- Pushes air down through a duct under a small drone's motor, turning anticlockwise seen from above.
- Diameter 63.5 mm, to suit stocked spares.
- Datum: the motor's flat underside, 9.2 mm across, against which the hub is screwed. Around it the motor slopes up to a rim 17.6 mm across, 1.9 mm higher.
- Mount: a 1.5 mm shaft end on the axis, reaching 3.4 mm down, and two M2 screws 5 mm apart.
- Duct: 67.1 mm bore, from 5 mm below the datum to 2 mm above it. The blades must stay within that height.
- Duty: 2.5 N of thrust at 38,000 rpm from a motor that gives 23 mN·m; bursts to 45,000 rpm.
- It will strike twigs and fingers, and should bend before it shatters.
- Two per aircraft: 20,000 a year.

Toughness decides the material: PC bends in a strike where a glass-filled plastic would snap. The propeller is moulded in one piece with three blades.

The hub is 9.6 mm across and 4 mm thick, with a 1.55 mm bore for centring and 2.1 mm screw holes. One blade lies in line with the screws.

The blades are cambered, with the leading edge higher, and are widest at about half radius, near 13 mm. At three quarters of the radius the pitch is about 65 mm. They leave 1.8 mm to the duct.

Thickness falls from 2.9 mm in the hub to 1.15 mm at the tip. A blade weighs about 0.4 g with its centre near 17 mm, so at 45,000 rpm it pulls with some 150 N. On about 15 mm² at the root that is 10 MPa, before bending. I keep 1.15 mm at the tip so that the mould fills reliably; it costs some drag. The last 1 mm is bevelled to a 0.25 mm trailing edge.

PC is notch-sensitive: with sharp inside corners where the blades meet the hub's side, a strike may crack a blade off there instead of bending it. The moulding drawing therefore calls for 0.5 mm fillets all round the blade roots, running out at the hub's top and, toward the trailing edges, at its underside, which lies only about 0.25 mm below the blades there. The model below leaves these fillets out, so the mould must not be cut from it alone.

Toward their leading edges, untrimmed roots would rise about 0.05 mm above the hub's top, which must sit flat on the motor. They are trimmed level with it across the hub's 9.6 mm, and further out they stay about 0.1 mm below the motor's slope.

CAD program (build123d, mm):

```python
"""Propeller CCW. Turns anticlockwise seen from above; bore 1.55 for a 1.5 shaft, and two holes for M2 screws 5 apart (T-mount).
z points up; the datum, the motor's flat underside, lies at z = 23 (BELL_FACE)."""

import functools
import math
from build123d import *

DRAFT = 0.7
SLOPE = math.tan(math.radians(DRAFT))
FLOOR = (Align.CENTER, Align.CENTER, Align.MIN)
BELL_FACE = 23
BELL_HUB_D, BELL_D, BELL_RIM = 9.2, 17.6, 24.9  # the motor's flat, and the rim to which it slopes up
PROP_R, HUB_D, HUB_Z, PROP_BORE, PROP_SCREWS = 31.75, 9.6, 19, 1.55, 5
CAMBER, TRAILING_T = 0.03, 0.25
BLADE_T, BLADE_BEVEL = 1.15, 1.0  # the outer blade keeps the least wall that the mould fills in PC, up to the bevel of its trailing edge
BLADE = [  # radius, trailing edge (y, z), leading edge (y, z), upright thickness, which flares into the hub
    (3, (-3.4, 19.4), (3.3, 22.2), 2.9),
    (7, (-4.6, 18.9), (4.5, 23.1), 2.3),
    (12, (-5.7, 18.5), (5.5, 24), 1.65),
    (17, (-6, 18.4), (5.9, 24.2), 1.35),
    (24, (-5.2, 18.7), (5.2, 23.2), 1.2),
    (32.5, (-3.8, 19), (4.3, 21.8), BLADE_T),
]


def post(x, y, d, z0, z1, slope=SLOPE):
    """A drafted boss of diameter d at z0, which narrows toward z1."""
    with BuildPart() as part:
        with Locations(Plane((x, y, z0), z_dir=(0, 0, z1 - z0))):
            Cone(d / 2, d / 2 - slope * abs(z1 - z0), abs(z1 - z0), align=FLOOR)
    return part.part


def camber(trailing, leading, t):
    """A point of a blade's mean line, from the trailing edge (0) to the leading edge (1)."""
    chord = leading[0] - trailing[0]
    return trailing[0] + chord * t, trailing[1] + (leading[1] - trailing[1]) * t + 4 * CAMBER * chord * t * (1 - t)


def aerofoil(trailing, leading, thick):
    """A blade's section: an elliptic nose, faces that close in gently behind it, and a bevel to the trailing edge."""
    def point(x, offset):
        """At that share of the chord from the nose, and that far above the mean line."""
        y, z = camber(trailing, leading, 1 - x)
        return Vector(y, z + offset)

    chord = math.dist(trailing, leading)
    nose, bevel = 1.4 * thick / chord, 1 - BLADE_BEVEL / chord
    stations = [*[(nose * s, thick * math.sqrt(s * (2 - s))) for s in (0.1, 0.4, 1)], ((nose + bevel) / 2, (3 * thick + BLADE_T) / 4), (bevel, BLADE_T)]
    around = [*[(x, t / 2) for x, t in stations[::-1]], (0, 0), *[(x, -t / 2) for x, t in stations]]
    with BuildSketch() as section:
        with BuildLine():
            add(Edge.make_spline([point(*at) for at in around], parameters=[math.copysign(math.sqrt(x), -offset) for x, offset in around]))
            Polyline(point(*around[-1]), point(1, -TRAILING_T / 2), point(1, TRAILING_T / 2), point(*around[0]))
        make_face()
    return section.sketch


@functools.cache
def blade():
    with BuildPart() as part:
        loft([Plane.YZ.offset(radius) * aerofoil(*section) for radius, *section in BLADE])
        Cylinder(PROP_R, 40, align=FLOOR, mode=Mode.INTERSECT)
    return part.part


with BuildPart() as propeller:
    add(post(0, 0, HUB_D, HUB_Z, BELL_FACE + 1))  # cut level with the roots below
    with PolarLocations(0, 3):
        add(blade())  # the moulding drawing adds 0.5 fillets round the roots
    # level at the datum across the hub; further out the roots stay under the motor's slope
    add(post(0, 0, HUB_D, BELL_FACE, BELL_RIM, (BELL_HUB_D - BELL_D) / 2 / (BELL_RIM - BELL_FACE)), mode=Mode.SUBTRACT)
    with BuildSketch(Plane.XY.offset(HUB_Z)):
        Circle(PROP_BORE / 2)
        with GridLocations(PROP_SCREWS, 0, 2, 1):
            Circle(1.05)
    extrude(amount=BELL_FACE - HUB_Z, mode=Mode.SUBTRACT)

result = propeller.part
```
